We need the leg that stands under each corner of a foam cutter's bed, 48 a year. Heights are from the floor, offsets from the leg's centreline.

- Above it lies the end of a 60 x 60 slotted aluminium rail, underside at 660 mm, with slots 15 mm either side of centre.
- A tie, 30 wide and 60 high, butts against its inner side, 15 mm off centre toward the end of the bed. The tie brings two M8 end screws with 5 mm sockets, at 288 and 318 mm. They must be tightened from the leg's outer side once the tie is in place.
- Flat plates clamp to the outer side with M6 screws 15 mm either side of centre, at 252 and 582 mm. The lower plate covers that side from 240 to 390 mm, so it goes on after the tie's screws are tight.

If only the corners touch the floor, each leg carries 900 N. The workshop is dry, and the bed is bolted together on site.

At 900 N strength decides nothing, since a 60 x 60 slotted profile has about 990 mm² and sees 0.9 MPa. The joints decide. The same 8 mm slots at ±15 mm take the plates' nuts anywhere along the leg, and hold the heads of the tie's end screws.

The leg is 6063 profile sawn to 660 mm. Its four cores are tapped M8, 18 mm deep, at the top only, for screws whose heads slide into the rail. The foot stays plain.

Two 6.5 mm holes, at 288 and 318 mm, run from slot floor to slot floor on the line 15 mm off centre. A 5 mm key passes through them to the tie's screws, as long as the lower plate is off. Sawn edges are broken by 0.25 mm.

The part in build123d (millimetres):

```python
"""Corner leg."""

from collections import namedtuple
from build123d import *

X, Y, Z = Vector(1, 0, 0), Vector(0, 1, 0), Vector(0, 0, 1)
BOTH = (-1, 1)
CELL = 30
HALF = CELL / 2
EDGE_R = 2
SLOT_W, SLOT_LIP, SLOT_ROOM, SLOT_DEPTH = 8.2, 2.2, 16.5, 9
SLOT_FLOOR, SLOT_WALL = 9, 3
CORE_D, CORE_THREAD, CORE_DEPTH = 6.8, 8, 18
CORNER_VOID, CORNER_VOID_AT = 3.6, 11.6
VOID_ARM, HEAVY_WALL = 9.5, 6
KEY_HOLE = 6.5
CABLE_HOLE = 9
TRUNK_HOLE = 19
CARRIAGE_T = 10
CLEAR = {3: 3.4, 4: 4.5, 5: 5.5, 6: 6.6, 8: 8.5}
END_PLAY = 0.5  # at each end of a member that goes in between two others
END_X, SIDE_Y, BED_H = 1750, 920, 720
RAIL_Y, RAIL_Z, LEG_H = SIDE_Y - CELL, BED_H - CELL, BED_H - 2 * CELL
LEG_PITCH = 860
LEG_X = (-LEG_PITCH, 0, LEG_PITCH)
CORNER_X = END_X - CELL
INNER_X, INNER_Y = CORNER_X - CELL, RAIL_Y - CELL
TIE_Z = 303
MIDDLE_LEG_Y, STRUT_Y = -80, {-1: (-520, 520), 1: (-520, 520, -700)}
TABLE_Y = 630
BEARER_X = [-1110] + [-820 + 515 * k for k in range(5)]
RELIEF_D, RELIEF_Z = 25, 711  # in the table rails, for the slicing rods at the bottom of their stroke
SIDE_STOP_L = 150
PLATE_GAP = 8.5  # between a post or column and its carriage plate
CARRIAGE_V = -CELL - PLATE_GAP
EDGE_BREAK = 0.25
COLUMN_Y, COLUMN_Z0, COLUMN_Z1 = 780, 605, 1620
PORTAL_BEAM_Z = COLUMN_Z1 - CELL
LEAD_Z, LAMP_LEAD_Z = 1535, PORTAL_BEAM_Z - CELL - 7
KNEE_BOLTS = [(0, s * HALF) for s in BOTH]  # right through the column, whose outer slots hold the belt
HARP_PLATE_H = 116
HARP_PLATE_Z = (865, 1314)
HARP_Z1 = HARP_PLATE_Z[1] + HARP_PLATE_H / 2
HARP_BAR_Z0 = 755
HARP_CLAMP_Z = (822, 1086, 1345)
POST_X = {-1: -1240, 1: 1420}
POST_Y, POST_Z0 = SIDE_Y + CELL, 580
POST_Z1 = 2090
TOP_BEAM_U = -105
BEAM_U = 25
BEAM_Y = POST_Y + CARRIAGE_V - CARRIAGE_T
ROD_CLAMP_Y = (22, 347, 672)
Member = namedtuple("Member", "cells length tapped holes heavy", defaults=((), (), False))


def key_holes(way, cells, offsets, heights):
    """Holes from slot floor to slot floor, through which a hex key reaches the end screws of another member."""
    floor = cells * HALF - SLOT_DEPTH
    return [(-way * floor + (X + Y - way) * o + Z * z, way, KEY_HOLE, 2 * floor) for o in offsets for z in heights]


PAIR = (-HALF, HALF)
RAIL_ENDS = [END_X + s * CORNER_X + o for s in BOTH for o in PAIR]
TABLE_HALF = INNER_X - END_PLAY
STRUT_SCREWS = [INNER_Y + y + o for y in STRUT_Y[1] for o in PAIR]
RELIEFS = [(Vector(RELIEF_Z - RAIL_Z, -HALF, TABLE_HALF + x + s * (BEAM_U + HALF)), Y, RELIEF_D, CELL) for s, x in POST_X.items()]
POST_SPAN = POST_X[1] - POST_X[-1]
COLUMN_WAYS = [(Y * s * CELL + Z * (PORTAL_BEAM_Z - COLUMN_Z0), Y * -s, TRUNK_HOLE, CELL) for s in BOTH]  # in line with the hollow of the beam
COLUMN_WAYS += [(-Y * CELL + Z * (LAMP_LEAD_Z - COLUMN_Z0), Y, CABLE_HOLE, 4)]
COLUMN_WAYS += [(X * s * CELL + Z * (z - COLUMN_Z0), X * -s, d, 4) for s in BOTH for z, d in [(LEAD_Z, CABLE_HOLE)] + [(PORTAL_BEAM_Z + o, CLEAR[6]) for _, o in KNEE_BOLTS]]
MEMBERS = {
    "X rail": Member((2, 2), 2 * END_X, (), key_holes(Y, 2, [HALF], [END_X + x + o for x in LEG_X for o in PAIR]) + key_holes(Y, 2, PAIR, RAIL_ENDS) + key_holes(X, 2, PAIR, RAIL_ENDS)),
    "Leg": Member((2, 1), LEG_H, (1,)),
    "Corner leg": Member((2, 2), LEG_H, (1,), key_holes(Y, 2, [HALF], [TIE_Z + o for o in PAIR])),
    "Table leg": Member((2, 2), LEG_H, (1,)),
    "Lower rail": Member((2, 1), LEG_PITCH - 2 * (CELL + END_PLAY)),
    "End beam": Member((2, 2), 2 * INNER_Y, (0, 1), key_holes(Y, 2, [HALF], STRUT_SCREWS) + key_holes(Y, 2, [-HALF], [INNER_Y + MIDDLE_LEG_Y + o for o in PAIR])),
    "End tie": Member((2, 1), 2 * INNER_Y, (0, 1), key_holes(X, 2, [0], STRUT_SCREWS)),
    "End strut": Member((2, 1), LEG_H - TIE_Z - CELL, (0, 1)),
    "Table rail": Member((2, 1), 2 * TABLE_HALF, (), key_holes(Y, 1, [-HALF], [TABLE_HALF + x + o for x in BEARER_X for o in PAIR]) + key_holes(X, 2, [0], [TABLE_HALF + o for o in PAIR]) + RELIEFS),
    "Bearer": Member((2, 1), 2 * TABLE_Y, (0, 1), key_holes(Y, 1, PAIR, [TABLE_Y + MIDDLE_LEG_Y])),
    "Side stop": Member((2, 1), SIDE_STOP_L, (0, 1)),
    "Column": Member((2, 2), COLUMN_Z1 - COLUMN_Z0, (1,), COLUMN_WAYS),
    "Portal beam": Member((2, 2), 2 * (COLUMN_Y - CELL - END_PLAY)),
    "Harp bar": Member((1, 1), HARP_Z1 - HARP_BAR_Z0, (), key_holes(X, 1, [0], [z - k * HALF - HARP_BAR_Z0 for z in HARP_CLAMP_Z for k in range(3)])),
    "Post": Member((2, 2), POST_Z1 - POST_Z0),
    "Slicing beam": Member((2, 2), 2 * BEAM_Y, (0, 1), key_holes(Y, 2, [HALF], [BEAM_Y + s * y for s in BOTH for y in ROD_CLAMP_Y]), heavy=True),
    "Top side rail": Member((2, 1), POST_SPAN - 2 * (CELL + END_PLAY)),
    "Top beam": Member((2, 1), 2 * (POST_Y - END_PLAY)),
    "Top inner rail": Member((2, 1), POST_SPAN + 2 * (TOP_BEAM_U - HALF - END_PLAY)),
}


def cores(cells):
    """The centres of a section's cells."""
    return [(CELL * i - HALF * (cells[0] - 1), CELL * j - HALF * (cells[1] - 1)) for i in range(cells[0]) for j in range(cells[1])]


def four_quarters(points):
    """A closed outline from its first quarter."""
    top = points + [(-x, y) for x, y in points[::-1]]
    return top + [(x, -y) for x, y in top[::-1]]


def slot_section(cells, heavy):
    """The section 30 x 30, 60 x 30 or 60 x 60."""
    lip, floor, arm = HALF - SLOT_LIP, HALF - SLOT_DEPTH, VOID_ARM / 2
    flank = [(floor, -SLOT_FLOOR / 2), (lip - SLOT_WALL, -SLOT_ROOM / 2), (lip, -SLOT_ROOM / 2), (lip, -SLOT_W / 2), (HALF, -SLOT_W / 2)]
    rise = HALF * (cells[1] - 1)
    void = [(SLOT_DEPTH, rise + SLOT_FLOOR / 2), (arm, rise + SLOT_FLOOR / 2 + SLOT_DEPTH - arm), (arm, rise + (HALF - HEAVY_WALL if heavy else lip))]
    if rise:
        void = [(y, x) for x, y in void[::-1]] + [(SLOT_DEPTH + 3, SLOT_DEPTH), (SLOT_DEPTH, SLOT_DEPTH + 3)] + void
    with BuildSketch() as section:
        RectangleRounded(cells[0] * CELL, cells[1] * CELL, EDGE_R)
        with Locations([Location((x, y), turn) for x, y in cores(cells) for turn, out in ((0, x), (90, y), (180, -x), (270, -y)) if out >= 0]):
            Polygon(*flank, *[(x, -y) for x, y in flank[::-1]], align=None, mode=Mode.SUBTRACT)
        with Locations(cores(cells)):
            Circle(CORE_D / 2, mode=Mode.SUBTRACT)
        if not heavy:
            with GridLocations(*(2 * CORNER_VOID_AT + CELL * (n - 1) for n in cells), 2, 2):
                Rectangle(CORNER_VOID, CORNER_VOID, mode=Mode.SUBTRACT)
        if cells[0] > 1:
            Polygon(*four_quarters(void), align=None, mode=Mode.SUBTRACT)
    return section.sketch


def rims(piece):
    """The edges of the lowest and the highest face."""
    faces = piece.faces().sort_by(Axis.Z)
    return faces[0].edges() + faces[-1].edges()


name = "Corner leg"

cells, length, tapped, holes, heavy = MEMBERS[name]
with BuildPart() as member:
    extrude(slot_section(cells, heavy), length, dir=Z)
    chamfer(rims(member), EDGE_BREAK)
    for end in tapped:
        with Locations([(x, y, end * length) for x, y in cores(cells)]):
            Cylinder(CORE_THREAD / 2, 2 * CORE_DEPTH, mode=Mode.SUBTRACT)
    for size in {hole[2:] for hole in holes}:
        with Locations([Plane(start + way * depth / 2, z_dir=way) for start, way, d, depth in holes if (d, depth) == size]):
            Cylinder(size[0] / 2, size[1] + 1, mode=Mode.SUBTRACT)

result = member.part
```
